Two of these carry the sunshade and cameras of a field rover. Each starts at the box's floor, passes the deck near its edge, and ends under a top rail that lies further in.

Datum: centre of the pole's foot on the floor.
- Sockets: 30.3 mm bore, upright, from 20 to 70 mm and from 304 to 354 mm above the floor. The deck's hole between them is 31 mm.
- Upper end: square and upright, 810 mm above the floor and 128 mm inward. A 25.6 mm plug, 26 mm long, goes into it.
- Load: a hand leaning with 150 N on the top rail's free end, 810 mm behind the pole.
- Outdoors, in sun and rain.
- It must be light, and go in from above through both sockets.
- 4 a year.

The sockets and the plug point to a 30 × 2 mm tube: it slides in with 0.3 mm of play, and its 26 mm bore takes the plug.

To move 128 mm inward and end upright it needs two opposite bends. I use 35° each, on a 90 mm radius, three times the diameter. The tube is bent in the softer T4 temper so that it doesn't crack, and then aged to T6 for strength.

The lower straight is 461 mm long. The upper socket ends at 354, so the whole gripped length is straight and the pole can be dropped in. At the top 110 mm of straight tube remains for the plug.

The hand load gives 150 × 0.81 = 122 N m. The tube's section modulus is 1,155 mm³, so the stress is 105 MPa, against a yield of about 240. One bent tube also has no welded joint to soften.

The model, in CadQuery:

```python
"""Canopy pole."""

import math
import cadquery as cq

RAIL = 20
LOW_Z = 371
FLOOR_Z = LOW_Z - RAIL / 2
TUBE_D, TUBE_WALL, TUBE_BEND = 30, 2, 90
TOP_X = 475
TOP_Z = 1190
POLE_X = 603
POLE_KNEE = 850
POLE_SLANT = 35
PLUG_REACH = 19
POLE_HIP = POLE_KNEE + (POLE_X - TOP_X) / math.tan(math.radians(POLE_SLANT))
POLE_LINE = [(0, 0), (0, POLE_KNEE - FLOOR_Z), (TOP_X - POLE_X, POLE_HIP - FLOOR_Z), (TOP_X - POLE_X, TOP_Z - PLUG_REACH - FLOOR_Z)]

# each bend starts and ends this far from its corner
setback = TUBE_BEND * math.tan(math.radians(POLE_SLANT / 2))
dx = setback * math.sin(math.radians(POLE_SLANT))
dz = setback * math.cos(math.radians(POLE_SLANT))
foot, knee, hip, top = POLE_LINE

line = (
    cq.Workplane("XZ")
    .moveTo(*foot)
    .lineTo(knee[0], knee[1] - setback)
    .tangentArcPoint((knee[0] - dx, knee[1] + dz), relative=False)
    .lineTo(hip[0] + dx, hip[1] - dz)
    .tangentArcPoint((hip[0], hip[1] + setback), relative=False)
    .lineTo(*top)
)

pole = (
    cq.Workplane("XY")
    .circle(TUBE_D / 2)
    .circle(TUBE_D / 2 - TUBE_WALL)
    .sweep(line)
)

result = pole
```
